- Last segment of the index and ring fingers of a prosthetic hand: two a hand, 100 a year.
- Datum: the finger's outer joint; x along the finger, z out of its back.
- Link: ends at x 10.5 with an outline 13.2 wide, from z 6.2 to -5.7. From there a spigot 7.6 wide and 6 high, its corners rounded by 1.5, centred at z -1.2, stands out 8 mm. A 2 × 12 spring pin crosses it at x 14.5.
- Reach: the end should lie 33 to 40 mm from the joint.
- There is no further joint, yet the finger should look and grip as if gently curled.
- Grip pad: a rubber strip 7.4 wide and 1 thick, 9.2 long under the tip, turned up 6.4 over its end with an inner radius of 2.5. It is glued on.
- Loads: 32 N on the pad; 44 N sideways.
- As light as possible, since it swings at the finger's end.

A fixed bend replaces the missing joint: the tip runs straight to x = 25, turns down by 35 degrees and goes on for 13.8 mm. Its end is then 37 mm from the joint.

It starts with the link's own outline, so no step shows, and narrows to a squared end about 10 mm wide and 8 high. A flat on top reads as a nail.

Printed PA12 can be hollow round a bend, which a moulding core could not leave. The cavity is 6.4 mm wide, and the walls beside it are 1.8 mm at the end. The cavity opens into the spigot's socket, so loose powder can come out.

That socket has 0.15 mm of play all round, and the spring pin takes it up at its own place; the tip's rear face, which butts on the link, keeps it from rocking about the pin. The pad's seat follows the strip under the tip and round the end, and lies 0.4 mm deep below. It runs out at both sides, so only the rubber's rear edge is partly sheltered from peeling; the other edges rely on the glue.

The part in CadQuery (millimetres):

```python
"""Medium fingertip."""

import math
import cadquery as cq

TIP_MEDIUM = (25, 13.8)
TIP_BEND = 35
PLAY = 0.15
LINK_ROWS = [(-7, 0, 0, 7.5, 6.3, 6.1, 3, 4), (0, 0, 0, 7.6, 6.4, 6.1, 2.8, 4), (6, 0, 0, 7.2, 6.5, 5.9, 2.7, 4), (10.5, 0, 0, 6.6, 6.2, 5.7, 2.8, 4.3)]
LINK_L = LINK_ROWS[-1][0]
SPIGOT, SPIGOT_Z, SPIGOT_L, TIP_PIN_X, TIP_PIN_D = (7.6, 6), -1.2, 8, 14.5, 2
TIP_W, TIP_H, NAIL_L = 10, 8.4, 10
TIP_HOLLOW = (6.4, 6, 4.4)  # width; height before and after the bend
PAD_T = 1
PAD_UNDER = 9.2
PAD_BEND = 2.5
PAD_SUNK = 0.4


def even(rows, count, weight=0.5):
    """Rows at even steps, on curves that pass through the given ones and never overshoot them."""
    steps = [math.hypot(b[0] - a[0], max(abs(v - u) for u, v in zip(a[1:6], b[1:6])) * weight) for a, b in zip(rows, rows[1:])]
    rates = [[(v - u) / h for u, v in zip(a, b)] for a, b, h in zip(rows, rows[1:], steps)]
    slopes = [rates[0], *([2 * p * q / (p + q) if p * q > 0 else 0 for p, q in zip(a, b)] for a, b in zip(rates, rates[1:])), rates[-1]]
    out = []
    for i in range(count):
        s, k = i * sum(steps) / (count - 1), 0
        while k < len(steps) - 1 and s > steps[k]:
            s, k = s - steps[k], k + 1
        t, h = s / steps[k], steps[k]
        out.append([(1 + 2 * t) * (1 - t) ** 2 * a + t * (1 - t) ** 2 * h * p + t * t * (3 - 2 * t) * b + t * t * (t - 1) * h * q
                    for a, b, p, q in zip(rows[k], rows[k + 1], slopes[k], slopes[k + 1])])
    return out


def section(x, z, tilt, half, above, below, full_above, full_below):
    """A limb's outline: two half ovals, of fullness 2 for an ellipse and 6 for nearly a rectangle."""
    edges = []
    for high, full in ((above, full_above), (-below, full_below)):
        turns = [k * math.pi / 200 for k in range(201)]
        fine = [cq.Vector(0, half * math.copysign(abs(math.cos(t)) ** (2 / full), math.cos(t)), high * round(math.sin(t), 9) ** (2 / full)) for t in turns]
        run = [0]
        for a, b in zip(fine, fine[1:]):
            run.append(run[-1] + (b - a).Length)
        spots = [(sum(r <= s for r in run) - 1, s) for s in (run[-1] * k / 12 for k in range(1, 12))]
        points = [fine[0], *(fine[i] + (fine[i + 1] - fine[i]) * ((s - run[i]) / (run[i + 1] - run[i])) for i, s in spots), fine[-1]]
        ways = [cq.Vector(0, 0, way * math.copysign(run[-1] / 12, high)) for way in (1, -1)]
        edges.append(cq.Edge.makeSpline(points, tangents=ways, parameters=[float(k) for k in range(13)], scale=False))
    return cq.Wire.assembleEdges(edges).moved(cq.Location(cq.Vector(x, 0, z), cq.Vector(0, 1, 0), tilt))


def limb(rows, count=20):
    return cq.Solid.makeLoft([section(*row) for row in even(rows, count)])


def polar(r, angle):
    return r * math.cos(math.radians(angle)), r * math.sin(math.radians(angle))


def tip_frame(lengths):
    """At the middle of a fingertip's end, x pointing out of it."""
    return cq.Location(cq.Vector(lengths[0], 0, 0), cq.Vector(0, 1, 0), TIP_BEND) * cq.Location(cq.Vector(lengths[1], 0, 0))


def finger_pad_place(lengths):
    """Where the tip's end meets the floor of the pad's seat."""
    return tip_frame(lengths) * cq.Location(cq.Vector(0, 0, PAD_SUNK - TIP_H / 2))


def pad_side(plane, thick, under, up):
    """A strip that lies under the origin and turns up in front of it."""
    return (
        cq.Workplane(plane)
        .moveTo(-under, -thick)
        .lineTo(-PAD_BEND, -thick)
        .tangentArcPoint((thick, PAD_BEND), relative=False)
        .lineTo(thick, up)
        .lineTo(0, up)
        .lineTo(0, PAD_BEND)
        .tangentArcPoint((-PAD_BEND, 0), relative=False)
        .lineTo(-under, 0)
        .close()
    )


lengths = TIP_MEDIUM

bend, end = lengths
w, h = TIP_W / 2, TIP_H / 2
past = lambda s: (bend + polar(s, TIP_BEND)[0], -polar(s, TIP_BEND)[1], TIP_BEND)
rows = [LINK_ROWS[-1], (bend - 5, 0, 0, 5.9, 5.6, 5.4, 3, 4.5), (bend - 0.2, -0.5, TIP_BEND / 2, 5.8, 5.4, 5, 3.2, 4.5),
        (*past(4.5), w + 0.3, h + 0.6, h + 0.2, 3.6, 4.5), (*past(end - 3), w, h, h, 4.5, 5), (*past(end), w - 0.1, h - 0.2, h - 0.1, 4.5, 5)]
tip = cq.Workplane(obj=limb(rows)).faces(">X").edges().fillet(1)

for a, b, high in (((LINK_L + SPIGOT_L + 1, 0), (bend - 0.4, 0), TIP_HOLLOW[1]), ((bend, 0), past(end - 4.5)[:2], TIP_HOLLOW[2])):
    hollow = (
        cq.Workplane("XZ")
        .moveTo((a[0] + b[0]) / 2, (a[1] + b[1]) / 2)
        .slot2D(math.dist(a, b) + high, high, math.degrees(math.atan2(b[1] - a[1], b[0] - a[0])))
        .extrude(TIP_HOLLOW[0] / 2, both=True)
    )
    tip = tip.cut(hollow)

nail_l = min(NAIL_L, end - 4) + 1
nail = (
    cq.Workplane(cq.Plane(tip_frame(lengths)))
    .workplane(offset=h - 0.55)
    .center(1 - nail_l / 2, 0)
    .box(nail_l, TIP_W + 2, 2, centered=(True, True, False))
)
tip = tip.cut(nail)

# the pad's seat
seat_plane = cq.Plane(finger_pad_place(lengths) * cq.Location(cq.Vector(0, 0, 0), cq.Vector(1, 0, 0), 90))
tip = tip.cut(pad_side(seat_plane, 2 * PAD_T, PAD_UNDER + 0.2, TIP_H).extrude(TIP_W, both=True))

socket = (
    cq.Workplane("YZ", origin=(LINK_L, 0, SPIGOT_Z))
    .rect(SPIGOT[0] + 2 * PLAY, SPIGOT[1] + 2 * PLAY)
    .extrude(SPIGOT_L + 0.3)
    .edges("|X")
    .fillet(1.5 + PLAY)
)
tip = tip.cut(socket)

pin = cq.Workplane("XZ").moveTo(TIP_PIN_X, SPIGOT_Z).circle(TIP_PIN_D / 2).extrude(10, both=True)
tip = tip.cut(pin)

result = tip
```
